The underside of a vacuum pump needs a lid that comes off for bearing service. Datum is the seat it closes against; up is into the pump.

The seat lies in a recess 103 mm across and 6 mm deep, and the lid may not stand out of it. Six M4 threads lie on a 90 mm circle. Inside them is a 72 mm bore with an O-ring step round its mouth: the ring is 72 mm inside, of 2.5 mm cord, and needs support on its inner side.

A flat spring hangs at +3.4 mm. Its screw heads reach down to +0.4 mm at the rim, out to 68.5 mm diameter, and to -0.2 mm near the middle. The spinning shaft's end is at -1.0 mm. Atmosphere presses on the lid from outside. 1,500 a year.

The lid has to stay flush, seal, and keep off a spinning shaft while air presses it inward. I turn it from 6061: 102 mm across and 5.5 mm thick, so it ends 0.5 mm inside the recess. Six countersunk holes keep the screw heads flush too.

A 71.9 mm spigot, 3 mm high, centres the lid and backs the O-ring. It stops 0.4 mm below the spring.

Inside the spigot the lid is dished to 69 mm, which just clears the screw heads, and down to a 3.5 mm floor. That leaves 1 mm to the shaft's end. Taken as a freely supported plate under 0.1 MPa, the floor carries 1.24 x 0.1 x (34.5/3.5)² = 12 MPa and bows in about 0.03 mm, so the gap holds.

CAD program (OpenSCAD, mm):

```openscad
// Cover. z = 0 is its outer face and up is into the pump; the brief's datum, the seat, is at z = COVER_T.

$fn = 96;

EDGE = 0.3;
COVER_D = 102;
COVER_T = 5.5;
COVER_SPIGOT = 72;
COVER_SPIGOT_H = 3;
COVER_DISH = 69;
COVER_FLOOR = 3.5;
COVER_PCD = 90;
COVER_SCREWS = 6;
COVER_HOLE = 4.5;
COVER_SINK = 9;

spigot = COVER_SPIGOT - 0.1;
top = COVER_T + COVER_SPIGOT_H;
eps = 0.01;

// The face that is revolved about z.
module half_section() {
    polygon([
        [0, 0],
        [COVER_D / 2 - EDGE, 0],
        [COVER_D / 2, EDGE],
        [COVER_D / 2, COVER_T - EDGE],
        [COVER_D / 2 - EDGE, COVER_T],
        [spigot / 2, COVER_T],
        [spigot / 2, top - EDGE],
        [spigot / 2 - EDGE, top],
        [COVER_DISH / 2, top],
        [COVER_DISH / 2, COVER_FLOOR],
        [0, COVER_FLOOR]
    ]);
}

// Screw hole with a 90 degree countersink in the underside.
module screw_hole() {
    translate([0, 0, -eps]) {
        cylinder(h = COVER_T + 2 * eps, d = COVER_HOLE);
        cylinder(h = COVER_SINK / 2 + eps, r1 = COVER_SINK / 2 + eps, r2 = 0);
    }
}

difference() {
    rotate_extrude($fn = 288) half_section();

    for (i = [0 : COVER_SCREWS - 1])
        rotate([0, 0, 360 * i / COVER_SCREWS])
            translate([COVER_PCD / 2, 0, 0])
                screw_hole();
}
```
